A drone's motor pod hangs on a 30 mm arm tube and is clamped there from above. The pod itself forms the lower half of the clamp; this job is the upper half. Distances run from the rotor's axis back along the tube.

- The tube ends at 42 mm. A 5.2 mm hole in its top, at 73 mm, is there to stop the pod from rolling. A rubber bung fills its bore from 58 to 67 mm, but for a small drain notch at the bottom.
- The lower half runs from 37 to 88 mm, and its top face lies 0.5 mm below the tube's axis. It has no end wall, since the wires pass there from the tube into the pod.
- Four M3 screws with lock nuts stand at 67 and 79 mm, 22 mm either side. A keen fitter may put 1.7 kN into each.
- The motor's bell spins at 35 mm radius, and its wash must not blow into the tube.
- The clamp must stay tight through heat, vibration and spray.
- 1,200 a year.

A clamp that must stay tight when warm rules out plastic, which creeps. At 1,200 a year a die casting in A380 pays, and gives seat, pin and end wall in one shot. Only the four screw holes are drilled; then it is painted.

The shell is 3.25 mm thick over the 30 mm seat, with three low ribs across the top. It starts 0.5 mm above the tube's axis, so a 1 mm slit remains for the screws to close.

The wings are the weak point. Two screws pull 3.4 kN at 3.75 mm from the shell, which makes 12,750 N mm. On a wing 26 mm long and 5 mm thick that is about 118 MPa. At 4 mm it would be 184 MPa, beyond the alloy's yield of about 160.

A cast pin, 5 mm across, reaches 2.5 mm down through the tube's wall. A 2.5 mm end wall shields the upper half of the tube's mouth from the wash and stops 2 mm from the bell. Below the slit the mouth stays open to the pod, and there the bung keeps the wash out, all but the little that its drain notch lets by.

The model, in FreeCAD:

```python
"""Pod cap."""

import FreeCAD as App
import Part
from FreeCAD import Vector
from math import hypot, radians, sqrt, tan

TUBE_D = 30
POD_DRAFT = 2
CRADLE_FROM, CRADLE_TO, CRADLE_D, CRADLE_SLIT = -88, -37, 36.5, 1
CAP_RIBS, CAP_RIB_W, CAP_RIB_H, CAP_END_T = (-82, -68, -54), 2.4, 1.2, 2.5
POD_PIN_D = 5
POD_PIN_LONG = 2.5
WING_X, WING_W, WING_LONG, WING_T, WING_BLEND = -73, 54, 26, 5, 1
WING_HOLES = [(WING_X + x, y) for x in (-6, 6) for y in (-22, 22)]
M3 = 3.4
X_AXIS = Vector(1, 0, 0)


def outline(points):
    return Part.Face(Part.makePolygon(points + points[:1]))


def half_turn(points):
    """An (x, radius) profile turned about the X axis, over the upper half."""
    return outline([Vector(x, r, 0) for x, r in points]).revolve(Vector(0, 0, 0), X_AXIS, 180)


def barrel(d, start, end):
    """The upper half of a cylinder along the X axis."""
    return half_turn([(start, 0), (end, 0), (end, d / 2), (start, d / 2)])


def side_prism(points):
    """An (x, z) profile extruded across the full width."""
    return outline([Vector(x, -WING_W / 2, z) for x, z in points]).extrude(Vector(0, WING_W, 0))


def rounded_rectangle(inset, corner, z):
    x0, x1 = WING_X - WING_LONG / 2 + inset, WING_X + WING_LONG / 2 - inset
    y0, y1 = -WING_W / 2 + inset, WING_W / 2 - inset
    r = corner - inset
    k = r * (1 - sqrt(0.5))

    def line(a, b):
        return Part.LineSegment(Vector(*a, z), Vector(*b, z)).toShape()

    def arc(a, b, c):
        return Part.Arc(Vector(*a, z), Vector(*b, z), Vector(*c, z)).toShape()

    return Part.Wire([
        line((x0 + r, y0), (x1 - r, y0)),
        arc((x1 - r, y0), (x1 - k, y0 + k), (x1, y0 + r)),
        line((x1, y0 + r), (x1, y1 - r)),
        arc((x1, y1 - r), (x1 - k, y1 - k), (x1 - r, y1)),
        line((x1 - r, y1), (x0 + r, y1)),
        arc((x0 + r, y1), (x0 + k, y1 - k), (x0, y1 - r)),
        line((x0, y1 - r), (x0, y0 + r)),
        arc((x0, y0 + r), (x0 + k, y0 + k), (x0 + r, y0)),
    ])


def cradle():
    """The solid half of the tube clamp with its two wings, above the slit."""
    slit, r = CRADLE_SLIT / 2, CRADLE_D / 2
    inset = r * tan(radians(1.5))
    half = side_prism([(CRADLE_FROM, slit), (CRADLE_TO, slit),
                       (CRADLE_TO - inset, slit + r), (CRADLE_FROM + inset, slit + r)])
    half = half.common(barrel(CRADLE_D, CRADLE_FROM - 1, 0))
    wings = Part.makeLoft([rounded_rectangle(0, 5, slit),
                           rounded_rectangle(WING_T * tan(radians(2)), 5, slit + WING_T)], True, True)
    half = half.fuse(wings).removeSplitter()
    # the edges where the wings meet the barrel
    blend = [e for e in half.Edges
             if e.CenterOfMass.z > CRADLE_SLIT
             and abs(e.CenterOfMass.x - WING_X) < WING_LONG / 2
             and all(abs(hypot(v.Y, v.Z) - r) < 1e-3 for v in e.Vertexes)]
    return half.makeFillet(WING_BLEND, blend)


def cap_seat():
    """The tube's room in the pod's cap, up to the end wall."""
    end = CRADLE_TO - CAP_END_T
    lean = TUBE_D * tan(radians(POD_DRAFT))
    room = side_prism([(CRADLE_FROM - 40, -TUBE_D), (end + lean, -TUBE_D),
                       (end - lean, TUBE_D), (CRADLE_FROM - 40, TUBE_D)])
    return barrel(TUBE_D, CRADLE_FROM - 30, 0).common(room)


def cap_casting():
    upper, seat, r = cradle(), cap_seat(), CRADLE_D / 2
    above = Part.makeBox(CRADLE_TO - CRADLE_FROM, WING_W, CRADLE_D,
                         Vector(CRADLE_FROM, -WING_W / 2, CRADLE_SLIT / 2))
    cap = upper
    for x in CAP_RIBS:
        rib = half_turn([(x - CAP_RIB_W / 2, r - 0.1), (x + CAP_RIB_W / 2, r - 0.1),
                         (x + CAP_RIB_W / 4, r + CAP_RIB_H), (x - CAP_RIB_W / 4, r + CAP_RIB_H)])
        cap = cap.fuse(rib.common(above))
    cap = cap.removeSplitter().cut(seat)
    pin = Part.makeCone(POD_PIN_D / 2 - 0.1, POD_PIN_D / 2, POD_PIN_LONG + 0.5,
                        Vector(WING_X, 0, TUBE_D / 2 - POD_PIN_LONG))
    return cap.fuse(pin).removeSplitter()


cap = cap_casting()
for x, y in WING_HOLES:
    cap = cap.cut(Part.makeCylinder(M3 / 2, WING_T + 1, Vector(x, y, 0)))

result = cap
Part.show(result)
```
